A touch panel with a stop button stands in front of a machine's end wall and can be turned by hand. It needs a bracket. Take the panel's pivot as the datum, with y toward the wall and z up from the bracket's upper face.
The wall is at y 115, and has M6 threads at x -22 and 16, z 17. The panel's foot lies on a plastic washer 30 mm across and turns on an M8 bolt at the datum. An 8 mm pin at y 20 stands in the foot's curved slot and limits its swing. Reckon with a hand that hits the stop button with 200 N; with the panel fully swung, the button is 82 mm in front of the pivot. The place is greasy and is wiped daily. One goes on each machine, 200 a year.

The blow on the button decides the shape: 200 N x 197 mm = 39 N m at the wall. The bracket is a channel 80 mm wide with walls 18 mm deep, and a flange at its root is folded up for the bolts. The walls butt against the wall plate below, so the two bolts pull over a height of 17 + 18 = 35 mm and share about 1.1 kN.

That pull bends the flange. In 4 mm stainless 304, about 61 mm wide at the fold, it makes 1,126 N x 17 mm / (61 x 4² / 6) = 118 MPa, against a yield of about 205.

The front end is folded down too, and the top wipes clean. But each front corner is left open by a notch 9.5 mm square, and there the side walls' cut ends face the cook and the wiping hand. Left as the laser cuts them, they would be sharp. So the blank's whole outline is rounded by 0.5 mm on both faces before it is folded, while a tool still reaches into the notches, and the lower corners of nose and walls there have a radius of 3 mm. The holes are only deburred, so that the pin keeps its grip in the 4 mm sheet. The pivot hole is 8.2 mm, and the pin's hole 8 mm for a press fit. It is one laser-cut blank with four folds.

CAD program (CadQuery, mm):

```python
"""Panel arm. A channel with a nose and a bolting flange; its walls butt on the machine's end wall. The pivot is its origin, on its top."""

import cadquery as cq

BEND_RADIUS = {1: 1, 1.5: 1.5, 2: 2, 3: 4, 4: 5, 5: 6.5, 6: 9}  # inside, by thickness
RELIEF = 0.5  # a flange stops so far short of its neighbour's bend
CLEAR = {3: 3.4, 4: 4.5, 5: 5.5, 6: 6.6, 8: 9}  # clearance holes, ISO 273 medium
COVER_Y = (-278, 560)
PANEL_ARM_X, PANEL_ARM, PANEL_ARM_Z, PANEL_ARM_Y = -4, (80, 18, 4), 100, -419
PANEL_ARM_BOLTS = [(PANEL_ARM_X + x, 117) for x in (-22, 16)]
PANEL_PIVOT = (PANEL_ARM_X, -395)
STAND_PIN = 20


def knuckle(t):
    """How far the flat of a flange lies from the outside of a square bend."""
    return t + BEND_RADIUS[t]


half, (_, deep, t) = PANEL_ARM[0] / 2, PANEL_ARM
nose, root, inset = PANEL_ARM_Y - PANEL_PIVOT[1], COVER_Y[0] - 2 - PANEL_PIVOT[1], knuckle(t) + RELIEF
inner, outer = BEND_RADIUS[t], knuckle(t)
length = root - nose - 2 * inset

# the channel: top and side walls
channel = (
    cq.Workplane("XY", origin=(0, nose + inset, -deep))
    .box(2 * half, length, deep, centered=(True, False, False))
    .edges("|Y and >Z")
    .fillet(outer)
)
hollow = (
    cq.Workplane("XY", origin=(0, nose + inset, -deep))
    .box(2 * (half - t), length, deep - t, centered=(True, False, False))
    .edges("|Y and >Z")
    .fillet(inner)
)

# the bolting flange, the top and the nose
strip = (
    cq.Workplane("YZ")
    .moveTo(root - t, 34)
    .lineTo(root - t, inner)
    .tangentArcPoint((root - outer, 0), relative=False)
    .lineTo(nose + outer, 0)
    .tangentArcPoint((nose, -outer), relative=False)
    .lineTo(nose, -deep)
    .lineTo(nose + t, -deep)
    .lineTo(nose + t, -outer)
    .tangentArcPoint((nose + outer, -t), relative=False)
    .lineTo(root - outer, -t)
    .tangentArcPoint((root, inner), relative=False)
    .lineTo(root, 34)
    .close()
    .extrude(half - inset, both=True)
)

# the ends of the walls, below the flange's bend
wall_ends = (
    cq.Workplane("XY", origin=(0, root - inset / 2, -deep))
    .rarray(2 * half - t, 1, 2, 1)
    .rect(t, inset)
    .extrude(deep - inset)
)

part = channel.cut(hollow).union(strip).union(wall_ends)

part = part.copyWorkplane(cq.Workplane("XY")).pushPoints([(0, 0)]).hole(8.2, t)
part = part.copyWorkplane(cq.Workplane("XY")).pushPoints([(0, STAND_PIN)]).hole(8, t)
part = (
    part.copyWorkplane(cq.Workplane("XZ", origin=(0, root - t, 0)))
    .pushPoints([(x - PANEL_ARM_X, z - PANEL_ARM_Z) for x, z in PANEL_ARM_BOLTS])
    .hole(CLEAR[6], t)
)

# the lower corners of nose and walls at the front notches; the 0.5 rounding along the blank's outline isn't drawn
result = (
    part.edges("<Z")
    .filter(lambda e: abs(e.Length() - t) < 1e-3 and e.Center().y < 0)
    .fillet(3)
)
```
